The hood of a robot is a band of 1.52 mm steel sheet with four rolled corners, and it needs a footing on the aluminium deck at each of them. Take the centre of a corner's curve as datum: the band's inner radius is 78.5 mm, while the deck's edge ends at 75.5 mm, so the band itself rests on nothing. Its lower edge is level with the deck's top. At the two front corners a stiffening bar stands on the deck, and its nearest corner is 31 mm and 13 mm from the datum along the two sides. A person sitting on the hood's corner puts 700 N through this point. The hood must come off upwards. We need 800 a year.

A flat corner plate, welded to the band and lying on the deck, turns the hood's weight into a plain seat. It is laser cut from 3.04 mm S235 and coated together with the hood.

Its outer edge follows the band's inner radius for a full quarter, so the weld can run along 123 mm. Only 3 mm of plate hangs over the deck's edge, and 700 N there gives 700 x 3 / 189 = 11 MPa.

The inner corner is cut off along a diagonal between points 50 mm out on each side. That clears the stiffening bar by 4 mm. The plate is symmetrical about its diagonal, so one part fits all four corners.

A single 5.5 mm hole, 38 mm out both ways, takes an M4 screw from above into the deck. The extra width absorbs the pull of the welds on a band this long.

The part in OpenSCAD (millimetres):

```openscad
// Hood gusset.

$fn = 96;

T_COVER = 1.52;
T_FRAME = 3.04;
LOOSE = 5.5;  // M4, through welded pieces and across bends
CORNER_R = 80;
CORNER_IN = CORNER_R - T_COVER;
GUSSET_CUT = 50;
HOOD_SCREW_IN = 38;

module gusset() {
    linear_extrude(T_FRAME)
        difference() {
            intersection() {
                circle(CORNER_IN, $fn = 360);
                polygon([
                    [GUSSET_CUT, 0],
                    [CORNER_R, 0],
                    [CORNER_R, CORNER_R],
                    [0, CORNER_R],
                    [0, GUSSET_CUT]
                ]);
            }
            translate([HOOD_SCREW_IN, HOOD_SCREW_IN])
                circle(d = LOOSE);
        }
}

gusset();
```
